Design a folding lifting handle for a wafer-frame carrier. There are two on each, 1,200 a year, and each must take 180 N straight up without bending.

Datum is the hinge axis, at its middle. The carrier's top plate has two grooves, 9 mm wide and centred 45.5 mm to either side, each crossed on the axis by a fixed 3 mm pin. The plate's surface is 4 mm above the axis and the groove floors are 4.4 mm below. A pocket of the same depth joins the grooves from 33 to 63 mm inboard of the axis. Folded, the handle must lie flush in these recesses and leave space for a gloved finger. Raised, it should stop by itself just short of upright, then drop back when released. It'll be washed often.

A flat U fills the two grooves and the pocket. At this volume I mill it from 6061-T6 plate, then tumble and anodise it; a forging die wouldn't pay.

Everything is 8 mm thick, which reaches from just above the groove floor to the plate's surface. The legs are 8 mm wide in 9 mm grooves. The grip lies 48 to 56 mm from the axis, which leaves 15 mm of the pocket for a finger. Taken as a beam between the legs, it sees 180 × 91 / 4 / 85 = 48 MPa, far below yield.

Each leg ends in a 4 mm radius about its pin, with a toe drawn out to 4.8 mm on the upper side. The round part turns freely over the floor. At about 85° the toe meets it and stops the handle, still leaning inboard, so its weight brings it down.

The eyes are 3.2 mm, free on the pins. Inner corners have a 3.5 mm radius for the cutter and strength, outer ones 8 mm.

The part in OpenSCAD (millimetres):

```openscad
/* Handle. Origin: the middle of the hinge axis. */

$fn = 96;

TOP_W = 112;
GROOVE_Y = 45.5;
HANDLE_T = 8;
HANDLE_REACH = 56;
HANDLE_R = 8;
HANDLE_INNER_R = 3.5;
HEEL = HANDLE_T / 2;  // a leg's end: round about its pin below, drawn out to a toe above
TOE = 4.8;
HANDLE_EYE = 3.2;

eps = 0.1;

// A plate from x = -reach to x = end, its two corners at -reach rounded
module rounded_back(reach, end, width, r) {
    hull() {
        for (side = [-1, 1])
            translate([-reach + r, side * (width / 2 - r)])
                circle(r);
        translate([0, -width / 2])
            square([end, width]);
    }
}

module handle_outline() {
    difference() {
        rounded_back(HANDLE_REACH, TOE + eps, 2 * GROOVE_Y + HANDLE_T, HANDLE_R);
        rounded_back(HANDLE_REACH - HANDLE_T, TOE + 2 * eps,
                     2 * GROOVE_Y - HANDLE_T, HANDLE_INNER_R);
    }
}

// The handle from the side: x along the legs, y up
module leg_profile() {
    translate([-HANDLE_REACH - eps, -HANDLE_T / 2])
        square([HANDLE_REACH + eps, HANDLE_T]);
    circle(d = HANDLE_T);
    polygon([[0, 0], [HEEL, 0], [TOE, HEEL], [0, HEEL]]);
}

module handle() {
    intersection() {
        linear_extrude(HANDLE_T + 2 * eps, center = true)
            handle_outline();
        rotate([90, 0, 0])
            linear_extrude(TOP_W, center = true)
                difference() {
                    leg_profile();
                    circle(d = HANDLE_EYE);
                }
    }
}

handle();
```
